- Carries a pair of switch blades at their pivot and leads 200 A on to a fuse clip. At most 3.5 A/mm².
- Datum: the clip's centre on a moulded base; x along the row of poles, y toward the switch contact, z up.
- Clip: its feet lie on this piece within x ±23, y ±13; M5 screws at x ±16. Moulded ribs stand from x ±23.2 to ±28.2, y -14.5 to 10.5.
- A moulded fuse support fills x ±8.5 from y 13.5 to 25.9.
- Blade pivot: y 50.1, z 29. A 20 mm square insulating bar, 25.8 over its rounded corners, turns there.
- The blades have round 38 mm bosses that press on both sides of the post at x 0. The same pair closes on a contact 3 mm thick, 57 mm further on, and must meet it squarely.
- Around the pivot a hood leaves x -12.5 to 30.5.
- 4,500 a year.

The blades grip a 3 mm contact at one end, so the upright is 3 mm too. The foot needs 4 mm for its current. I cut the post from 4 mm ETP copper by laser, bend it once, mill 1 mm off the upright's outer face and silver it, since the blades rub on it and the clip is clamped to it.

The upright leg is 38 mm wide, like the blades' bosses, and 49 mm high with a rounded top. Its 27.5 mm bore clears the turning bar by 0.85 mm all round, so the bar never rubs on the copper, and the blades bear on the ring left around it.

The foot has to pass the fuse support. It runs beside it from x 9 to 30, which leaves 21 x 4 = 84 mm² and 2.4 A/mm². It then widens under the clip.

The tightest section that takes the whole current is the turn in under the clip, from the corner at x 9, y 15 to the one at x 23, y 11, beside the rib. In 3 mm sheet it would have 14.6 x 3 = 44 mm² and 4.6 A/mm², and miss the limit of 3.5. So the foot is 4 mm thick, for 14.6 x 4 = 58 mm² and 3.4 A/mm².

The foot lies 1 mm deep in the base, so that clip and blades keep their heights. I ask the base's designer for a seat 1 mm deep under the foot and its bend, 0.2 mm clear all round, and for the clip nuts' washer recesses to go 1 mm deeper. The clip's M5 x 14 screws still reach through their nuts, by 0.3 mm.

Two tapping screws in close 4.4 mm holes, 89 mm apart, aim the post at the contact.

CAD program (CadQuery, mm):

```python
"""Hinge post. Carries the blades; its foot runs on under the fuse clip. Two screws in close holes, far apart, aim it at the contact."""

import cadquery as cq

COPPER = 3
SHEET = 4  # the foot keeps it, for the current; the upright is milled to COPPER, for the blades
M5_HOLE = 5.5
TAPPING_HOLE = 4.4
SIDES = (-1, 1)
CROSSBAR = (128, 104)
BAR_BORE = 27.5
BASE_Z, BASE = 65, 10
DECK = BASE_Z + BASE
BOSS = 38
CLIP_GAP = 177.8
FUSE_Y = -24
JAW_WIDTH = 26
JAW_SCREW = 16
STRAP_HALF = 23
LINE_CLIP = FUSE_Y + (CLIP_GAP + JAW_WIDTH) / 2
STRAP_TAB = 19
POST_FOOT = (9, 30)
POST_SCREWS = [(-JAW_SCREW, -STRAP_TAB), (20, 62)]

m, pivot, (left, right), far = COPPER / 2, (CROSSBAR[0] - LINE_CLIP, CROSSBAR[1] - DECK), POST_FOOT, JAW_WIDTH / 2
top = pivot[1] + BOSS / 2
low = COPPER - SHEET  # the foot lies in a seat in the base, so that the clip keeps its height

# Bent sheet; the inside radius is one thickness.
post = (
    cq.Workplane("XZ", origin=(0, pivot[0], 0))
    .moveTo(m - SHEET, top)
    .lineTo(m - SHEET, COPPER + SHEET)
    .tangentArcPoint((m + SHEET, low), relative=False)
    .lineTo(right, low)
    .lineTo(right, COPPER)
    .lineTo(m + SHEET, COPPER)
    .tangentArcPoint((m, COPPER + SHEET), relative=False)
    .lineTo(m, top)
    .close()
    .extrude(BOSS / 2, both=True)
    .edges("|X and >Z")
    .fillet(BOSS / 2 - 1)
)

foot = (
    cq.Workplane("XY", origin=(0, 0, low))
    .polyline([
        (-STRAP_HALF, -STRAP_TAB - 6), (-9, -STRAP_TAB - 6), (0, -far), (STRAP_HALF, -far), (STRAP_HALF, far - 2), (right, far - 2),
        (right, pivot[0]), (left, pivot[0]), (left, far + 2), (left - 2, far), (-STRAP_HALF, far),
    ])
    .close()
    .extrude(SHEET)
)

# Taken off the upright's outer face after bending.
milling = cq.Workplane("YZ", origin=(-m, 0, 0)).center(*pivot).rect(BOSS + 2, 2 * BOSS).extrude(-COPPER)

clip_holes = cq.Workplane("XY").pushPoints([(s * JAW_SCREW, 0) for s in SIDES]).circle(M5_HOLE / 2).extrude(COPPER, both=True)
screw_holes = cq.Workplane("XY").pushPoints(POST_SCREWS).circle(TAPPING_HOLE / 2).extrude(COPPER, both=True)
bar_bore = cq.Workplane("YZ").center(*pivot).circle(BAR_BORE / 2).extrude(m, both=True)

result = post.cut(milling).union(foot).cut(clip_holes).cut(screw_holes).cut(bar_bore)
```
